A weighted poppet protects a vacuum booster from too large a pressure difference. Gas from below lifts it off this seat.

- The poppet, with its bush, weighs 3.2 kg. It must lift at about 4 kPa, and in any case before 5 kPa.
- Its flat underside is 107 mm across and closes 4 mm above the deck of the casing.
- The deck is cast iron, 16 mm thick, with a 112 mm hole. Round the hole it is machined flat to a diameter of 130.
- The seat goes in from above, through an opening of 130 mm, and must stay put when the poppet drops.
- Clean, dry air or nitrogen, up to 100 °C. No coating may shed into the gas.
- 300 a year.

The opening pressure fixes the bore. The poppet's 31.4 N over 4 kPa needs 7850 mm², which is a bore of 100 mm.

The sealing land runs from 100 to 108 mm and is lapped flat. If gas crept between the faces to the poppet's edge, at 107 mm, the valve would open at 31.4 N / 8992 mm² = 3.5 kPa, which errs on the safe side. Outside the land the face falls away by 1.5 mm, so only the lapped ring touches.

I turn the seat from hollow bar in stainless 304, which needs no coating. Its body is 112.07 mm, a press fit of 0.07 in the deck. Stainless grows more than iron, so the fit tightens as the pump warms. A 2 mm taper starts it in the hole.

A collar of 122 mm rests on the deck. It sets the land's height of 4 mm, takes the knock of the poppet, and still passes the 130 opening.

The model, in OpenSCAD:

```openscad
// Valve seat.

$fn = 360;

BREAK = 0.5;
LEAD_IN = 2;
SEAT_BORE = 100;
SEAT_D = 112;
SEAT_T = 4;
SEAT_L = 14;
SEAT_FIT = 0.07;
SEAT_LAND = 108;
SEAT_LIP = 1.5;
SEAT_COLLAR = 122;

r = SEAT_BORE / 2;
fit = (SEAT_D + SEAT_FIT) / 2;
land = SEAT_LAND / 2;
collar = SEAT_COLLAR / 2;

// An outline of (radius, z), to revolve about Z.
module half_section() {
    polygon([
        [r, -SEAT_L],
        [fit - BREAK, -SEAT_L],
        [fit, LEAD_IN - SEAT_L],
        [fit, 0],
        [collar, 0],
        [collar, SEAT_T - SEAT_LIP],
        [land + SEAT_LIP, SEAT_T - SEAT_LIP],
        [land, SEAT_T],
        [r, SEAT_T]
    ]);
}

rotate_extrude() half_section();
```
